We need the worm for a 35:1 winch drive: single start, right hand, lead 17, 119.6 mm from the wheel's axis. The bronze wheel is 46 wide, and its throated tips come within 23 mm of the worm's axis. Positions are along the worm from the point nearest the wheel's axis, plus toward the brake.

- Taper roller bearings, bore 35, cones 21 wide: inner faces at −110.2 and 130.75.
- Oil seal for a 30 mm shaft: −147.5 to −140.5.
- Motor coupling, bore 25.42: −232.5 to −154.5, with two opposite 6.35 mm square keys, 32 long. It brings 510 N m. A pin across it leaves the worm room as far as −191.7.
- Brake hub, bore 30: 151.75 to 195.75, with one 8 × 7 × 36 key.
- A brake cam, bore 22.3, turns freely from 196.75 to 229.75. The brake's leaf spring lies beyond it, from 237.95.

Tooth thrust reaches 63.4 kN. The worm is screwed into mesh through an 80 mm bore. It runs submerged in gear oil, in short pulls. 400 a year are wanted.

Heavy sliding against bronze needs a hard, smooth thread on a tough core. I use 16MnCr5, case-hardened 0.9 deep to 60 HRC, with ground seats and polished flanks.

The thread is 65 over the tips and 96 long, tapering off at both ends so that it enters the wheel easily. The crest is only 2.6 wide: steel is the stronger partner, so the bronze teeth get the thickness. The root is 44.2 across, 0.9 mm clear of the wheel's tips. The shaft bends once a turn there, so the roots have 1.5 mm fillets.

From the 44 mm necks, which shoulder the bearings, the diameters step down outward: 35 for the bearings, then 30 and 25.4 toward the motor, 30 and 22 toward the brake. Every neighbour goes on from its own end; the bearings are pressed on. Two input keyways share the torque, 510 / (2 × 0.0127) = 20 kN each. A chamfer at the 30 mm step protects the seal's lip.

CAD program (CadQuery, mm):

```python
"""Worm. The flanks and the fillets at their roots are polished after hardening."""

import cadquery as cq
from math import radians, tan

GASKET_T = 0.5  # as squeezed
SHAFT_CHAMFER = 1.5
LEAD = 17
PRESSURE = 20
WORM_TIP, WORM_ROOT, WORM_LAND, WORM_FILLET = 32.5, 22.1, 2.6, 1.5  # the steel thread is thin, so that the bronze teeth are thick
WORM_GAP = LEAD - WORM_LAND - 2 * (WORM_TIP - WORM_ROOT) * tan(radians(PRESSURE))  # at the root
WORM_L, WORM_NECK_D, JOURNAL_D, SEAL_D, INPUT_D, HUB_SEAT_D, PILOT_D = 96, 44, 35.02, 30, 25.38, 29.97, 22
INPUT_KEY, HUB_KEY = (6.35, 6.35, 32), (8, 7, 36)  # wide, high, long
BEARING_W = 22.75
CONE_W = 21
SHIM_T = 0.5
WORM_FLOAT = 0.05
TUBE_ENDS = (-138, 158)
SPIGOT_L = 5
ADAPTER_Y = TUBE_ENDS[0] - GASKET_T
INPUT_Y = (-190.2, -154.5)
BRAKE_Y = TUBE_ENDS[1] + GASKET_T
HUB_L = 44
HUB_BORE = 30
CAM_T = 10
DISC_T = 6.35
PRESSURE_T = 9.3
BRAKE_BALL_D = 12
RAMP_DEPTH = 5.5
MIDDLE_T = 9.2
JOURNALS = (ADAPTER_Y + SPIGOT_L + WORM_FLOAT + SHIM_T + BEARING_W, BRAKE_Y - SPIGOT_L - BEARING_W)
HUB_Y = JOURNALS[1] + CONE_W
CAM_Y = HUB_Y + HUB_L + BRAKE_BALL_D - 2 * RAMP_DEPTH
MIDDLE_Y = CAM_Y + CAM_T + DISC_T
LEAF_Y = MIDDLE_Y + MIDDLE_T + DISC_T + PRESSURE_T
WORM_END, HUB_KEY_Y = LEAF_Y - 2, HUB_Y + HUB_L / 2


def steps(*rounds):
    """The outline of a stepped round from (diameter, from, to) rows."""
    return [(d / 2, z) for d, *ends in rounds for z in ends]


def key(size):
    """A round-ended key that lies along Z with its middle on the origin; its height runs along X."""
    wide, high, long = size
    return cq.Workplane("YZ").slot2D(long, wide, 90).extrude(high / 2, both=True)


WORM_STEPS = [(INPUT_D, *INPUT_Y), (SEAL_D, INPUT_Y[1], JOURNALS[0] - CONE_W), (JOURNAL_D, JOURNALS[0] - CONE_W, JOURNALS[0]),
              (WORM_NECK_D, JOURNALS[0], -WORM_L / 2), (WORM_NECK_D, WORM_L / 2, JOURNALS[1]), (JOURNAL_D, JOURNALS[1], HUB_Y - 1),
              (HUB_SEAT_D, HUB_Y - 1, HUB_Y + HUB_L - 1), (PILOT_D, HUB_Y + HUB_L - 1, WORM_END)]
WORM_CREST = [(WORM_TIP, -WORM_L / 2 + 8), (WORM_TIP, WORM_L / 2 - 8)]
INPUT_KEY_Y, HUB_KEY_R = sum(INPUT_Y) / 2, HUB_BORE / 2 - 0.5
WORM_PHASE = LEAD / 4  # a groove faces the wheel

flare = WORM_GAP / 2 + (WORM_TIP + 1 - WORM_ROOT) * tan(radians(PRESSURE))
gap = (
    cq.Sketch()
    .polygon([(WORM_ROOT, -WORM_GAP / 2), (WORM_TIP + 1, -flare), (WORM_TIP + 1, flare),
              (WORM_ROOT, WORM_GAP / 2), (WORM_ROOT, -WORM_GAP / 2)])
    .vertices("<X")
    .fillet(WORM_FILLET)
)
helix = cq.Workplane(obj=cq.Wire.makeHelix(LEAD, LEAD, WORM_ROOT))
turn = cq.Workplane("XZ").placeSketch(gap).sweep(helix, isFrenet=True)

worm = (
    cq.Workplane("YZ")
    .polyline([(0, INPUT_Y[0]), *steps(*WORM_STEPS[:4]), *WORM_CREST, *steps(*WORM_STEPS[4:]), (0, WORM_END)])
    .close()
    .revolve(360, (0, 0, 0), (0, 1, 0))
    .faces("<Z or >Z")
    .chamfer(1)
)
worm = (
    worm.edges("%CIRCLE")
    .filter(lambda e: abs(e.radius() - SEAL_D / 2) < 0.01)
    .edges("<Z")
    .chamfer(SHAFT_CHAMFER)
)
for k in range(-4, 4):
    worm = worm.cut(turn.translate((0, 0, WORM_PHASE + k * LEAD)))
for x in (INPUT_D / 2, -INPUT_D / 2):
    worm = worm.cut(key(INPUT_KEY).translate((x, 0, INPUT_KEY_Y)))
worm = worm.cut(key(HUB_KEY).translate((HUB_KEY_R, 0, HUB_KEY_Y)))

result = worm
```
